- Closes the filling hole of a small water tank. The user pulls it with wet fingers at every filling, and it should seal without care.
- Datum: the hole's centre, on the floor of a recess in the tank's cover.
- The hole is 14 mm across, through 2 mm of hard plastic.
- The recess is 1.6 mm deep and 21 mm across round the hole. To one side it narrows to a round end of 6 mm radius, centred 16 mm away.
- The tank slides under an edge 0.8 mm above the cover, so nothing may stand proud.
- A pump draws up to 0.2 litre out of the tank; air has to follow.
- Tap water, room temperature, many years of use.
- Number needed: 60,000 a year.

Silicone stays soft in water for years and needs no separate seal. It is pressed in a simple mould that parts under the head.

The stem is 14.6 mm across, so the hole squeezes it by 0.3 mm all round. Below the cover it swells to a bead of 15.6 mm that keeps the plug in. The bead's lower side tapers to 13.2 mm and finds the hole by itself. The stem is hollow, with a wall of about 2 mm, so the bead can fold inward on its way through.

The head is 20 mm across and 1.4 mm thick, 0.2 mm below the cover's surface. An 8 mm wide tab runs out to 16 mm along the recess and leaves 6 mm beyond it for a fingertip.

A 1 mm hole in the head lets air follow the water. It can weep if the tank is turned over, which I accept to save a valve.

CAD program (OpenSCAD, mm):

```openscad
// Filler plug.

$fn = 96;

cover = 1.4;

module rect(x0, x1, y0, y1, r) {
    translate([x0, y0])
        offset(r = r) offset(delta = -r)
            square([x1 - x0, y1 - y0]);
}

// With a bead under the cover, a tab to pull, and a pinhole that lets air in.
module filler_plug() {
    union() {
        rotate_extrude()
            polygon([
                [0.5, cover], [0.5, 0], [5.3, 0], [5.5, -5], [6.6, -5],
                [7.8, -2.7], [7.3, -2.1], [7.3, 0], [10, 0], [10, cover]
            ]);
        linear_extrude(height = cover)
            rect(8, 16, -4, 4, 2);
    }
}

filler_plug();
```
